One link per panelboard, 4,000 a year, joins the feeder's neutral lug to two terminal bars. The 600 A normally leaves half through each bar.

With x = 0 midway between them, the terminal bars are upright, 16 mm wide, centred at x = ±74. The link lies across their front faces, on two M6 threads in each, at y = ±10; the screws have 14 mm washers on the link's front. The first wire terminals begin at y = ±28 and must stay free for a hex key.

The lug lies on the link's front and points left. It has two M12 bolts, 44.45 mm apart along x, with heads and 24 mm washers behind the link, between the terminal bars. The lug's mouth is 51 mm left of its first bolt, its other end 16 mm right of the second, and the cables need 203 mm from the mouth to the cabinet's side at x = -252.5.

Dressing a cable lifts the lug's mouth with 300 N. The panel works indoors at 40 °C without a fan.

A 40 x 10 mm copper bar suits this link: it is only sawn to 168 mm, drilled in a jig and tinned. At 40 mm wide it stays 8 mm clear of the first terminals on each side. If all 600 A leaves at one end, the section beside a lug bolt carries 600 / 257 = 2.3 A/mm²; shared between both bars it is half that.

Three limits place the lug. The cables' 203 mm puts the first bolt at x = 1.5 or further right. The second bolt's washer must clear the right terminal bar, which allows 9.5 at most. The lug's right end must clear the washers of the M6 screws there, which begin at x = 67, and that allows only 6.5. The first hole is at x = 4, which gives 205 mm of bending room and leaves 5.5 mm beside the bolt's washer and 2.5 mm between the lug's end and the M6 washers.

The 300 N lift acts at x = -47, so the left bar takes 300 x 121 / 148 = 245 N. At the first bolt hole, 78 mm away, that bends the link with 245 x 78 / 428 mm³ = 45 MPa, which hard-drawn copper bears easily.

The part in build123d (millimetres):

```python
"""Neutral cross bar."""

from build123d import *

SIDES = (-1, 1)
UP = (Align.CENTER, Align.CENTER, Align.MIN)
M6_CLEAR = 6.6
BAR_W = 40
BAR_T = 10
NEMA_PITCH = 44.45
NEMA_HOLE = 14.3
NEUTRAL_X = 74
NEUTRAL_LUG_X = 4
CROSS_BAR_L = 168
CROSS_SCREW_PITCH = 20


def quad(x, y, middle=0):
    """Four points about (0, middle)."""
    return [(sx * x, middle + sy * y) for sy in SIDES for sx in SIDES]


def holes(points, d, zs, plane=Plane.XY, mode=Mode.SUBTRACT):
    """Round holes at points of a plane, between two heights above it."""
    with Locations(*[plane.location * Pos(*p, sum(zs) / 2) for p in points]):
        Cylinder(d / 2, abs(zs[1] - zs[0]), mode=mode)


with BuildPart() as bar:
    Box(CROSS_BAR_L, BAR_W, BAR_T, align=UP)
    holes([(NEUTRAL_LUG_X, 0), (NEUTRAL_LUG_X + NEMA_PITCH, 0)], NEMA_HOLE, (0, BAR_T))  # NEMA two-hole pattern
    holes(quad(NEUTRAL_X, CROSS_SCREW_PITCH / 2), M6_CLEAR, (0, BAR_T))

result = bar.part
```
